This is the solid lower section of a cabinet door that opens when it is pressed with about 15 N near its free edge; 3,000 are needed a year. Measured from the hinge-side lower corner of the finished door, it hangs on two concealed hinges at heights 77 and 524.5, whose cups (35 mm across, 13 deep) centre 22.5 from the hinge edge, with screws 24 above and below and 6 further in. Fixed panels leave 586 mm of width, a glazed section starts at height 602.5, the front lies 24 mm before the carcass with at least 7 mm to stay free behind the door, all four edges get 1 mm strips, and a steel strap is screwed to the back at x = 476, heights 569.5 and 587.5, to join the two sections.

With the strips on, the door should measure 581 x 601.5 mm. That leaves 2.5 mm at each side and 1 mm under the glazed section. The board itself is therefore sawn to 579 x 599.5 mm.

I use faced MDF 16 mm thick. The hinge cups set this: a bore 13 mm deep leaves 3 mm in front, so nothing shows on the face. It also keeps 8 mm free behind the door. Beside each cup 5 mm remains to the finished edge, of which 4 is board.

The router cuts both cup bores from the back in one set-up. The pilot holes for the hinge and strap screws are 13.5 mm deep and stop 2.5 mm short of the front. The upper strap screw's hole still has 12 mm of board to the sawn top edge.

The model, in CadQuery:

```python
"""Lower door, lying on its front: x runs from the finished hinge edge, y is the height above the finished lower edge, and the back is at z = 0."""

import cadquery as cq

WIDTH = 610
COVER = 12
BOARD = 15
BAND = 1
GLIDE = 20
HALF = WIDTH / 2 - COVER - BOARD
DOOR, REVEAL = 16, 2.5
OVERLAY = BOARD - REVEAL
DOOR_WIDTH = 2 * (HALF + OVERLAY)
JOINT_Z, JOINT_GAP = 622, 1
LOWER_TALL = JOINT_Z - JOINT_GAP / 2 - GLIDE
CUP_D, CUP_DEPTH, CUP_EDGE, CUP_SCREWS, CUP_SCREW_OFFSET, FLANGE = 35, 13, 22.5, 48, 6, 2
HINGE_END = 77
LOWER_HINGES = [GLIDE + HINGE_END, GLIDE + LOWER_TALL - HINGE_END]
SHEET = 2
STRAP_EDGE = 105
STRAP_HOLES = [-32.5, -14.5, 14.5, 32.5]
HINGE_SCREW, FITTING_SCREW = (3.5, 15), (3, 15)


def pilot(screw, through):
    """Pilot hole for a screw that has already passed through so much."""
    return round(0.7 * screw[0], 1), screw[1] - through + 0.5


STRAP_X = DOOR_WIDTH - STRAP_EDGE
LOWER_CUPS = [(CUP_EDGE, z - GLIDE) for z in LOWER_HINGES]


def cup_screws(cups):
    return [(x + CUP_SCREW_OFFSET, y + s * CUP_SCREWS / 2) for x, y in cups for s in (-1, 1)]


door = (
    cq.Workplane("XY", origin=(BAND, BAND, -DOOR))
    .box(DOOR_WIDTH - 2 * BAND, LOWER_TALL - 2 * BAND, DOOR, centered=False)
    .faces(">Z")
    .workplane(origin=(0, 0, 0))
    .pushPoints(LOWER_CUPS)
    .hole(CUP_D, CUP_DEPTH)
    .pushPoints(cup_screws(LOWER_CUPS))
    .hole(*pilot(HINGE_SCREW, FLANGE))
    .pushPoints([(STRAP_X, JOINT_Z + z - GLIDE) for z in STRAP_HOLES[:2]])
    .hole(*pilot(FITTING_SCREW, SHEET))
)

result = door
```
